Where a servo's lead leaves its aluminium case, water must stay out and a tug must not reach the solder joints. The lead is three cores side by side, each 1.6 mm across; taking its axis at the case's outer face as datum, the 2.6 mm thick wall has a notch 8 mm wide whose top is 2.3 mm above the axis, and the bottom cover closes it 2.3 mm below, except in the outermost 0.6 mm of the wall, where the gap runs down to 3.8 mm below. From 0.7 to 1.8 mm behind the outer face it is the cover's rubber sealing ring, lying in a step 0.8 mm deep, that closes the notch. Outside, the mounting tray leaves a slot 12 mm wide and about 6 mm long for it. The production rate is 30,000 a year, and grease and fuel may touch it.

It has to be soft enough to seal by squeeze and stand grease and fuel, which points to moulded nitrile rubber.

The neck is 12% larger than the notch both ways, 9.0 x 5.2 mm, so closing the bottom cover squeezes it onto the wall and the cores. A 0.6 mm thick skirt below the neck fills the deeper gap at the outer face.

A 1 mm flange on each side of the wall keeps the grommet from being pulled out or pushed in. Both are 10 mm wide, which the tray's slot clears. The outer one ends level with the bottom of the gap.

Outside, a nose 8 x 4.6 mm reaches 5 mm from the case with rounded edges, so the lead doesn't bend sharply at the wall. One slot with round ends, 4.8 x 1.6 mm, fits the three cores closely. Squeeze alone can't be trusted to hold the lead against a tug, and the round cores leave four grooves along the slot, about 0.27 mm² each, that water could follow. So the lead must be bonded in over the slot's full length, with a flexible adhesive that stands grease and fuel and fills the grooves; a tug then ends at the flanges.

The part in FreeCAD (millimetres):

```python
"""Grommet. Drawn as moulded, before the notch squeezes it. Origin: on the lead's axis, in the outer face of the case."""

import FreeCAD as App
import Part
from FreeCAD import Vector

CASE_Z = 5
CASE_WALL = 1.7
LIP = 0.6
WIRE_D, LEAD_Z = 1.6, 8.8
GROMMET_W, GROMMET_H, GROMMET_L, GROMMET_FLANGE, END_PAD = 8, 4.6, 5, 1, 0.9
GROMMET_OVERSIZE = 1.12  # the notch squeezes its neck onto the cores


def rounded_block(x, length, width, height, radius, z=0):
    block = Part.makeBox(length, width, height, Vector(x, -width / 2, z - height / 2))
    return block.makeFillet(radius, [e for e in block.Edges if e.BoundBox.XLength > length / 2])


def wire_slot():
    r = WIRE_D / 2
    y = WIRE_D  # half the distance between the outer cores
    return Part.Face(Part.Wire([
        Part.LineSegment(Vector(0, -y, -r), Vector(0, y, -r)).toShape(),
        Part.Arc(Vector(0, y, -r), Vector(0, y + r, 0), Vector(0, y, r)).toShape(),
        Part.LineSegment(Vector(0, y, r), Vector(0, -y, r)).toShape(),
        Part.Arc(Vector(0, -y, r), Vector(0, -y - r, 0), Vector(0, -y, -r)).toShape(),
    ]))


wall, skirt = CASE_WALL + END_PAD, LEAD_Z - CASE_Z
neck_w, neck_h = GROMMET_W * GROMMET_OVERSIZE, GROMMET_H * GROMMET_OVERSIZE
flange_w = GROMMET_W + 2 * GROMMET_FLANGE

grommet = rounded_block(0, GROMMET_L, GROMMET_W, GROMMET_H, 1)
grommet = grommet.makeFillet(0.5, [e for e in grommet.Edges if e.CenterOfMass.x > GROMMET_L - 0.001])
neck = Part.makeBox(wall, neck_w, neck_h, Vector(-wall, -neck_w / 2, -neck_h / 2))  # the neck
lip = Part.makeBox(LIP, neck_w, skirt, Vector(-LIP, -neck_w / 2, -skirt))  # fills the gap in the case's lip
outer_flange = rounded_block(0, GROMMET_FLANGE, flange_w, 2 * skirt, 1)
inner_flange = rounded_block(-wall - GROMMET_FLANGE, GROMMET_FLANGE,
                             flange_w, GROMMET_H + GROMMET_FLANGE, 0.5, GROMMET_FLANGE / 2)
grommet = grommet.multiFuse([neck, lip, outer_flange, inner_flange]).removeSplitter()

slot = wire_slot().translated(Vector(-2 * GROMMET_L, 0, 0)).extrude(Vector(4 * GROMMET_L, 0, 0))
grommet = grommet.cut(slot).removeSplitter()

result = grommet
Part.show(result)
```
